At the rear of a crawler, each rubber track turns back round one large free wheel, which a screw pushes outward to keep the track tight, through a spring that gives when a stone is caught.

From the wheel's middle plane, in mm:

- The track's inner face lies 140 from the axis. Guide horns 22 high reach out to 28 each side at the foot and 25 at the tip; from the foot to 72 the track is free to run on.
- Two ball bearings, 35 x 72 x 17, sit on a fixed shaft with their outer faces at 41. DIN 472 rings, 72 x 2.5, keep them.
- Mud seals for a 72 bore fill 44 to 54, with a flange that stops on the wheel's end.
- The fork that holds the shaft has its inner faces at 59.
- Radial load: 5 kN at rest, 17.4 kN when a stone is caught. Speed: 58 rpm.
- In a turn: 2.7 kN sideways at the rim, with 3.8 kN of weight and 7.6 kN of track pull.
- Mud and stones get inside the track.
- Quantity: 240 a year.

A 280 mm wheel with a deep groove for the horns is mostly air, so it is a casting. Ductile iron takes the 17.4 kN shock better than grey iron would.

Two webs, 9 mm thick, carry 8 mm rims whose treads run from 30 to 54 each side. The groove between is open down to an 88 mm waist. Mud would pack there, so each web has six windows, 54 mm across, on a 176 mm circle. They let it out sideways and save weight. About 33 mm of web remains between neighbouring windows.

The hub is 108 long, which leaves 5 mm to the fork on each side before the seal's flange. At 90 across it keeps about 8 mm round the bearing seats. Each bearing sees 8.7 kN from a stone. In a turn the sideways force adds 2.7 x 140 / 65 = 5.8 kN to one of them, which then sees about as much.

The seats are ground after turning, each with a shoulder inside and a ring groove outside. The draft is 3° and the fillets 4 mm. A ring core forms the groove, whose flanks lean 1.2°.

CAD program (CadQuery, mm):

```python
"""Idler."""

import math
import cadquery as cq


class Wheel:
    """A spool whose two treads straddle the guide horns, on two sealed ball bearings (ISO 15) and a fixed shaft, with DIN 472 rings and cassette seals."""

    def __init__(self, d, tread, rim, hub_d, hub_l, waist_d, waist_bore, seat, width, groove, ring, windows):
        self.d = d
        self.tread = tread  # from the middle plane to the treads' outer edges
        self.rim = rim
        self.hub_d = hub_d
        self.hub_l = hub_l
        self.waist_d = waist_d
        self.waist_bore = waist_bore
        self.seat = seat
        self.width = width
        self.groove = groove
        self.ring = ring
        self.windows = windows

    @property
    def bearing_out(self):
        return self.hub_l / 2 - BEARING_SUNK

    @property
    def bearing_in(self):
        return self.bearing_out - self.width

    @property
    def web_face(self):
        return TREAD_IN - FLANK / 2 + WEB_T

    @property
    def bore(self):
        return self.seat - SEAT_TIGHT


TREAD_IN, FLANK, TREAD_EDGE, WEB_T, DRAFT, CAST_R = 30, 2, 1.5, 9, 3, 4  # the flanks leave the horns 2 mm a side
BEARING_SUNK, GROOVE_PLAY, ABUTMENT, RELIEF, LEAD_IN = 13, 0.15, 4, 1.5, 1
SEAT_TIGHT = 0.015
UNDERCUT = 0.3
WINDOW_D, WINDOW_PCD = 54, 176
IDLER = Wheel(d=280, tread=54, rim=8, hub_d=90, hub_l=108, waist_d=88, waist_bore=60,
              seat=72, width=17, groove=75, ring=2.5, windows=6)


def tan(degrees):
    return math.tan(math.radians(degrees))


def wheel_casting(w):
    """Waist, webs, rims and hub ends as cast, without the cored hole."""
    tread, hub, end = w.d / 2, w.hub_d / 2, w.hub_l / 2
    floor, rim = w.web_face, w.d / 2 - w.rim
    root = (w.waist_d / 2, TREAD_IN - FLANK)
    points = [(0, 0), (root[0], 0), root, (tread - TREAD_EDGE, TREAD_IN), (tread, TREAD_IN + TREAD_EDGE), (tread, w.tread),
              (rim, w.tread), (rim - (w.tread - floor) * tan(DRAFT), floor), (hub, floor), (hub - (end - floor) * tan(DRAFT), end), (0, end)]
    section = (
        cq.Sketch()
        .polygon(points + points[:1])
        .vertices(cq.selectors.BoxSelector((1, root[1] - 0.5, -1), (rim, floor + 0.5, 1)))
        .fillet(CAST_R)
    )
    window = cq.Solid.makeCone(WINDOW_D / 2, WINDOW_D / 2 + 2 * WEB_T * tan(DRAFT), 2 * WEB_T)
    windows = (
        cq.Workplane("XY", origin=(0, 0, TREAD_IN - FLANK))
        .polarArray(WINDOW_PCD / 2, 0, 360, w.windows)
        .eachpoint(lambda loc: window.moved(loc), useLocalCoordinates=True)
    )
    return (
        cq.Workplane("XZ")
        .placeSketch(section)
        .revolve(360, (0, 0, 0), (0, 1, 0))
        .cut(windows)
        .mirror("XY", union=True)
    )


w = IDLER

casting = wheel_casting(w)
bore, end, abutment, groove_end = w.bore / 2, w.hub_l / 2, w.seat / 2 - ABUTMENT, w.bearing_out + w.ring + GROOVE_PLAY
half = [(0, end), (bore + LEAD_IN, end), (bore, end - LEAD_IN), (bore, groove_end), (w.groove / 2, groove_end), (w.groove / 2, w.bearing_out),
        (bore, w.bearing_out), (bore, w.bearing_in + w.ring), (w.seat / 2 + UNDERCUT, w.bearing_in + w.ring), (w.seat / 2 + UNDERCUT, w.bearing_in),
        (abutment, w.bearing_in), (abutment, w.bearing_in - RELIEF), (w.waist_bore / 2, w.bearing_in - RELIEF)]
bores = (
    cq.Workplane("XZ")
    .polyline([(r, -z) for r, z in half] + half[::-1])
    .close()
    .revolve(360, (0, 0, 0), (0, 1, 0))
)
wheel = (
    casting
    .edges("%CIRCLE")
    .filter(lambda e: abs(e.radius() - w.d / 2) + abs(abs(e.Center().z) - w.tread) < 0.01)
    .chamfer(TREAD_EDGE)
    .cut(bores)
)

result = wheel
```
